This part closes two air ducts that lie end to end in an ionizing bar, and carries the high-voltage strip on its back. Heights count from the seat floor, lengths from mid-bar. The seat, in PBT-GF30 V0 rails, is 460.6 mm long and 20.1 mm wide, widening to 20.4 mm above 1.6 mm; the duct openings are 16 mm wide and hold 0.5 MPa. Weld ridges 0.6 mm wide and 0.5 mm high cross the seat floor at ±1.1 and ±228.9 mm.

Housing lips lie 2.5 to 3.8 mm up with a 14 mm gap, and must hold the part; a partition stands at 9 mm. Eight brass posts pass through at ±30, ±90, ±150 and ±210 mm: 4.2 mm diameter, with a 5 mm collar 0.5 to 1.5 mm up and 1.8 mm above it. The strip, 8.6 mm wide and reaching from -223 to 215 mm, lies 3.4 mm up at 8.5 kV, under resin poured to 8.2 mm. We need 3,000 a year.

Air must stay in and 8.5 kV must stay covered, so one moulding spans both ducts and its resin trough has no joint. PBT-GF30 V0 matches the rails and welds to them ultrasonically.

The floor is 2.4 mm thick. The air pushes it off the seat floor, so it spans the 20.1 mm between its edge welds and bends at 6 × (0.5 × 20.1² / 8) / 2.4² = 26 MPa. Below the seat's step, 1.6 mm of each edge makes a shear weld, loaded with 5 N/mm, or 3.1 MPa.

That weld needs about 0.3 mm of stock a side to melt. In the 20.1 mm seat, a lid 20.1 mm wide has none and would leak, and one of 20.4 mm, the most that fits above the step, overlaps by only 0.15 mm a side. So the lid is 20.4 mm wide right down to its underside, and we ask the rails' designer to make the seat 19.8 mm wide below its step, so that they overlap by 0.3 mm a side. The weld then forms midway, 20.1 mm across. The lid's underside has no grooves for the four ridges, which melt into it.

The posts are moulded in, and the floor encloses their collars on both sides. The trough is 9.2 mm wide and 6.3 mm deep, so it takes the strip and stands 0.5 mm above the resin.

A 13.6 mm neck passes between the housing lips, and hooks 16 mm wide catch 1 mm behind each. The hooks stop 2.2 mm short of the lid's edges, which leaves that land free for the welding horn. The ends have 1° of draft.

CAD program (FreeCAD, mm):

```python
"""Duct lid, drawn as moulded, with the stock that melts in the weld. One lid closes both rails and ties them together, so its trough has no seam.

Heights run along x, with the seat floor at x = 11, and lengths along y from mid-bar.
"""

import math

import FreeCAD as App
import Part
from FreeCAD import Vector

THICK = 23
SEAM = 13.5
PITCH, NEEDLES = 60, 8
STATIONS = [(i - (NEEDLES - 1) / 2) * PITCH for i in range(NEEDLES)]
DRAFT, LEAST_DRAFT = 1, 0.6
WEB_X = 20
RIB = 1.2
LIP_T, LIP_Z = 1.3, 7  # lips that the rails slide onto
LID_X, LID_T, LID_W, LID_Y, WELD_LAND = 11, 2.4, 20.4, 230, 2.2
TROUGH_W = 9.2
TROUGH_X = WEB_X - 0.3
HOOK_X, HOOK_T, HOOK_Z = SEAM + LIP_T + 0.3, 1.2, LID_W / 2 - WELD_LAND  # the hooks leave the weld's land free for the horn
POST_X, POST_L, POST_D, STAND_D, POST_PIN = 6.5, 9.6, 4.2, 1.8, 1
COLLAR_D, COLLAR_Z, COLLAR_L = 5, 5, 1
STRIP_X = 14.4


def turned(*points):
    """A solid of revolution about z from (radius, z) points."""
    outline = Part.makePolygon([Vector(r, 0, z) for r, z in points + points[:1]])
    return Part.Face(outline).revolve(Vector(0, 0, 0), Vector(0, 0, 1), 360)


def drafted_block(x, length, width, height, draft):
    """A block that rises along x from a rectangle centred on the x axis, and narrows by the draft angle."""
    wires = []
    for rise in (0, height):
        inset = rise * math.tan(math.radians(draft))
        y, z = length / 2 - inset, width / 2 - inset
        corners = [(-y, -z), (y, -z), (y, z), (-y, z), (-y, -z)]
        wires.append(Part.makePolygon([Vector(x + rise, *corner) for corner in corners]))
    return Part.makeLoft(wires, True, True)


def make_contact_post():
    """The strip is soldered on its pin."""
    r, collar, stand, pin = POST_D / 2, COLLAR_D / 2, STAND_D / 2, POST_PIN / 2
    shoulder = STRIP_X - POST_X
    return turned((0, 0), (r, 0), (r, COLLAR_Z), (collar, COLLAR_Z), (collar, COLLAR_Z + COLLAR_L), (stand, COLLAR_Z + COLLAR_L),
                  (stand, shoulder), (pin, shoulder), (pin, POST_L), (0, POST_L))


def post_places():
    along_x = App.Rotation(Vector(0, 1, 0), 90)
    return [App.Placement(Vector(POST_X, y, 0), along_x) for y in STATIONS]


def trough(level):
    """The room on the lid's back that takes strip and sealant."""
    return drafted_block(LID_X + LID_T, 2 * (LID_Y - 1.4), TROUGH_W, level - LID_X - LID_T, -LEAST_DRAFT)


neck, wall = LIP_Z - 0.2, TROUGH_W / 2 + RIB
# The edges run straight down: once the seat is made 19.8 wide below its step, the overlap of 0.3 a side melts into a shear weld
half = [(LID_X, LID_W / 2), (LID_X + LID_T - 0.1, LID_W / 2),
        (LID_X + LID_T, neck), (HOOK_X - 0.05, neck), (HOOK_X, HOOK_Z), (HOOK_X + HOOK_T, HOOK_Z), (HOOK_X + HOOK_T, wall),
        (TROUGH_X, wall - 0.1)]
outline = half + [(x, -z) for x, z in reversed(half)] + half[:1]
profile = Part.Face(Part.makePolygon([Vector(x, -LID_Y, z) for x, z in outline]))
lid = profile.extrude(Vector(0, 2 * LID_Y, 0))
lid = lid.common(drafted_block(LID_X, 2 * LID_Y, THICK, TROUGH_X, DRAFT))

lid = lid.cut(trough(TROUGH_X))
post = make_contact_post()
for place in post_places():
    lid = lid.cut(post.transformed(place.toMatrix()))

result = lid
Part.show(result)
```
